A wire feeder rides behind a welding robot's elbow on this flat carrier, which also anchors the welding lead. With the datum midway between two M8 screws 50 mm apart across the arm, x forward, it rests on a 12 mm spacer reaching from x = -18 to 37 and ±42 mm across, and on the top edge of an upright 5 mm steel leg at x = -51 to -46, y = -36 to 100; the feeder takes M5 screws at x = -111 and -12, y = -47 and 110, and a lead clamp 30 × 63 mm takes M6 screws at x = -128, y = 127 and 179. Allow 150 N down at the rear feeder screws, three times that in a hard stop, in spatter and dust; one goes on each of 400 robots a year.

The leg is steel and has to be joined along its edge, so the shelf is S235 plate that can be welded to it. Laser cutting gives the outline and holes without tooling, and the small holes are tapped in a jig.

Thickness follows from the overhang. The rear screws lie 60 mm behind the leg, so 150 N makes 9 N m. Over the leg's 136 mm a 5 mm plate sees 16 MPa, or 48 MPa in a hard stop. The same 5 mm gives the M5 and M6 screws five or six turns of thread, so no nuts are needed underneath.

The clamp lies outside the feeder's area. Only there does the plate grow an ear, 44 mm wide at its end, which supports the whole clamp with about 7 mm to spare. Its roots are rounded to 20 mm, because the lead tugs on it. Painting follows the welding.

CAD program (FreeCAD, mm):

```python
"""Shelf. x = 0 is the elbow's axis J3, 35 forward of the brief's datum midway between the M8 screws; z = 0 is the underside."""

import FreeCAD as App
import Part
from FreeCAD import Vector

J4_UP = 199  # J3 to the roll axis
CLEAR = {3: 3.4, 4: 4.5, 5: 5.5, 6: 6.6, 8: 9, 10: 11}


def grid(xs, ys):
    return [(x, y) for x in xs for y in ys]


def prism(points, height):
    """An outline extruded; its corners (x, y, r) are rounded."""
    outline = [Vector(x, y, 0) for x, y, r in points]
    solid = Part.Face(Part.makePolygon(outline + outline[:1])).extrude(Vector(0, 0, height))
    for radius in sorted({r for x, y, r in points}):
        middles = [Vector(x, y, height / 2) for x, y, r in points if r == radius]
        edges = [e for e in solid.Edges if any(e.CenterOfMass.distanceToPoint(m) < 1e-3 for m in middles)]
        solid = solid.makeFillet(radius, edges)
    return solid


def through(thickness, points, d):
    return [Part.makeCylinder(d / 2, thickness, Vector(x, y, 0)) for x, y in points]


HARNESS_CLAMP_HOLES = [(0, -26), (0, 26)]
SHELF_HOLES = [(-35, -25), (-35, 25)]
SHELF_T = 5
FEEDER_AT = (-107, 0, J4_UP + 5)  # the middle of the wire's way between the rolls
FEEDER_HOLES = grid((-39, 60), (-47, 110))
WELD_CLAMP_X, WELD_LEAD_Y = -163, 153  # a clamp on an ear of the shelf takes the welding lead's pull, and keeps its angled plug from turning
SHELF_FAR, SHELF_EAR = 124, WELD_LEAD_Y + 38
SHELF_OUTLINE = [
    (-264, -60, 8),
    (26, -60, 8),
    (26, SHELF_FAR, 8),
    (WELD_CLAMP_X + 60, SHELF_FAR, 20),
    (WELD_CLAMP_X + 22, SHELF_EAR, 8),
    (WELD_CLAMP_X - 22, SHELF_EAR, 8),
    (WELD_CLAMP_X - 60, SHELF_FAR, 20),
    (-264, SHELF_FAR, 8),
]

holes = through(SHELF_T, SHELF_HOLES, CLEAR[8])
holes += through(SHELF_T, [(FEEDER_AT[0] + x, y) for x, y in FEEDER_HOLES], 5)
holes += through(SHELF_T, [(WELD_CLAMP_X + x, WELD_LEAD_Y + y) for x, y in HARNESS_CLAMP_HOLES], 6)

result = prism(SHELF_OUTLINE, SHELF_T).cut(holes)
Part.show(result)
```
